Each clamp for 3 t of steel plate has two of these hinge pieces in its linkage, so 10,000 a year are needed. Each passes through a middle eye 16 mm thick with an 18 mm bore and through two outer eyes that lie from 8.6 to 18 mm from the middle plane and can be bored to suit. It carries up to 60 kN from the middle eye to the outer two, must hold them together for good while the joint still swings freely, and may reach no further than 20 mm from the middle plane, because side walls follow at 21 mm.

A plain rivet would have to be soft enough to set and hard enough to run, and setting it could clamp the joint. So this one is stepped.

The middle is a journal of 17.8 mm, 30 mm long, which runs in the 18 mm bore with 0.2 mm of play. It passes both shear planes and reaches 6.4 mm into each outer eye. The load is thus on the full section: 60,000 / (2 × 249) = 120 MPa. Its end shoulders rest on the floors of the seats and keep the outer eyes 17.2 mm apart while the tips are set.

Beyond the shoulders are 15 mm tips, spun into 120° countersinks. They stand 1 mm proud, at 19 mm from the middle plane. The root of each step has a 0.5 mm radius.

The material is 16MnCr5. The journal is case hardened and ground; the tips stay soft.

CAD program (CadQuery, mm):

```python
"""Rivet."""

from math import isclose, radians, tan
import cadquery as cq

PLAY = 0.2
RIVET_BORE, RIVET_END = 18, 15  # for the rivets' journals to run in, and for the soft tips beyond their shoulders
JOURNAL_D = RIVET_BORE - PLAY
JOURNAL_END, STEP_R = 15, 0.5  # the hard journal passes both shear planes and fits a seat in each outer eye, H7/h6
HEAD_LIP, HEAD_ANGLE, HEAD_PROUD, RIVET_BREAK = 3, 120, 1, 0.3
CHEEK = 18


def rivet_head(diameter):
    """Radius and height of a countersunk head's corners, from the shank to the axis."""
    head, top, sunk = diameter / 2 + HEAD_LIP, CHEEK + HEAD_PROUD, HEAD_LIP / tan(radians(HEAD_ANGLE / 2))
    return [(diameter / 2, CHEEK - sunk), (head, CHEEK), (head, top - RIVET_BREAK), (head - RIVET_BREAK, top), (0, top)]


def shoulder():
    """It lies on the seat's floor and sets the gap between the outer eyes, so that the joint stays free."""
    return [(JOURNAL_D / 2, JOURNAL_END - RIVET_BREAK), (JOURNAL_D / 2 - RIVET_BREAK, JOURNAL_END)]


def set_end():
    return [*shoulder(), (RIVET_END / 2, JOURNAL_END), *rivet_head(RIVET_END)]


def rivet_profile(back, front):
    return [*[(r, -z) for r, z in reversed(back)], *front]


def is_step(edge):
    """The inner corner where a soft tip meets its shoulder."""
    return isclose(abs(edge.Center().z), JOURNAL_END, abs_tol=1e-4) and isclose(
        edge.radius(), RIVET_END / 2, abs_tol=1e-4
    )


back = set_end()
front = set_end()

result = (
    cq.Workplane("XZ")
    .polyline(rivet_profile(back, front))
    .close()
    .revolve(360, (0, 0, 0), (0, 1, 0))
    .edges("%CIRCLE")
    .filter(is_step)
    .fillet(STEP_R)
)
```
